The hatch in a robot mower's roof turns on two pins at its front edge. This part carries the left pin and stops the hatch when it is open at 85 degrees. 20,000 a year, outdoors.

Datum: x along the pin axis, outward from the mower's centreline; y to the rear; z up. The hatch's ear fills x 56.7 to 61.2 and has a 4.7 mm hole on the axis; round this hole the hatch's side stands out to x 61.45. An O-ring of 1.5 mm cord sits on the pin outside the ear and must be squeezed to about 1.2 mm, so that friction holds the hatch. Open, the ear's upper edge runs from y 4.7, z 7.6 to y 27.7, z −5.0.

The shell offers two bosses facing down at z −8.3, for 2.9 mm screws at x 78, y 0 and 27. Someone may push the open hatch with 10 N, 230 mm from the pin; two brackets share it.

Pin, stop and foot can be one moulding in glass-filled nylon, so their positions come from one tool. A 3 mm sole, 36 mm long, screws up against the two bosses. From it rises a 4.2 mm wall whose inner face lies at x 62.65. That leaves 1.2 mm to the hatch's side round the hole, and so squeezes the O-ring by a fifth. A face at x 62.4 would be 1.2 mm from the ear, but only 0.95 mm from the hatch's side, and would squeeze the O-ring by 37%.

The pin is 4.4 mm thick for 0.3 mm of play and reaches in to x 56, just through the ear. The wall rises to the pin's axis and carries it from below.

The stop is a pad that reaches inward over the ear's path at y 25 to 30.8. Its underside slopes like the open ear's edge, so the ear lands flat near its tip. There the lever is longest: half of 10 N x 230 mm, taken about 25 mm from the pin, is some 46 N.

CAD program (CadQuery, mm):

```python
"""Left hinge bracket. The hinge pin lies on the x axis and points inward; the hatch's ear swings up against the pad behind it."""

import math
import cadquery as cq

WALL = 3
SMALL_CLEAR = 3.3
BOSS_DRAFT = 0.6
RIDGE_Y = -42
HEIGHT = 259
ROOF_RISE = 0.21
HINGE_Y, HINGE_DROP, HINGE_D, HATCH_OPENS = -236, 5.5, 4.4, 85
BRACKET_X, BRACKET_Z, BRACKET_SPAN, BRACKET_FACE = 78, 204.5, 27, 62.65  # the face leaves the O-ring 1.2 beside the hatch
HATCH_EAR, EAR_X = [(8, -4), (-2.6, -28)], (56.7, 61.2)  # rear edge of the ears that stop the open hatch, from the hinge


def roof_z(y):
    return HEIGHT + ROOF_RISE * (y - RIDGE_Y)


HINGE_Z = roof_z(HINGE_Y) - HINGE_DROP


def drafted(w, l, r, y, z0, z1, draft):
    """A block with round corners, centred on the bracket's face, narrowing from z0 to z1 by draft."""
    profile = cq.Sketch().rect(w, l).vertices().fillet(r)
    return cq.Workplane("XY", origin=(BRACKET_FACE, y, z0)).placeSketch(profile).extrude(z1 - z0, taper=draft)


def hatch_stop():
    """Where the open hatch's ear lies: a point (y, z) of its rear edge, and the slope of this edge."""
    c, s = math.cos(math.radians(HATCH_OPENS)), math.sin(math.radians(HATCH_OPENS))
    root, tip = [(y * c - z * s, y * s + z * c) for y, z in HATCH_EAR]
    return tip, (tip[1] - root[1]) / (tip[0] - root[0])


seat, middle, (tip, slope) = BRACKET_Z - HINGE_Z, BRACKET_SPAN / 2, hatch_stop()

# pad outline as (z, y)
pad_outline = [(tip[1] + (y - tip[0]) * slope, y) for y in (BRACKET_SPAN - 2, BRACKET_SPAN + 3.8)]
pad_outline += [(-1.2, y) for _, y in reversed(pad_outline)]
pad = (
    cq.Workplane("ZY", origin=(BRACKET_FACE, 0, 0))
    .polyline(pad_outline)
    .close()
    .extrude(BRACKET_FACE - EAR_X[0], taper=BOSS_DRAFT)
)

pin_start = EAR_X[0] - 0.7
pin = (
    cq.Workplane("YZ", origin=(pin_start, 0, 0))
    .circle(HINGE_D / 2)
    .extrude(BRACKET_FACE + 3.2 - pin_start)
)

screw_holes = (
    cq.Workplane("XY", origin=(BRACKET_X, 0, seat - WALL))
    .pushPoints([(0, 0), (0, BRACKET_SPAN)])
    .circle(SMALL_CLEAR / 2)
    .extrude(WALL)
)

# all that lies outward of the bracket's face
outside = cq.Workplane("XY", origin=(BRACKET_FACE - 25, middle, seat)).box(50, 50, 50)

result = (
    drafted(2 * (BRACKET_X + 5 - BRACKET_FACE), BRACKET_SPAN + 9, 3, middle, seat - WALL, seat, 1.5)
    .union(drafted(8.4, BRACKET_SPAN + 8.4, 0.8, middle, seat, -1, BOSS_DRAFT))
    .union(drafted(8, 7.6, 0.5, 0, -1, 0, 1))
    .cut(outside)
    .union(pin)
    .union(pad)
    .cut(screw_holes)
)
```
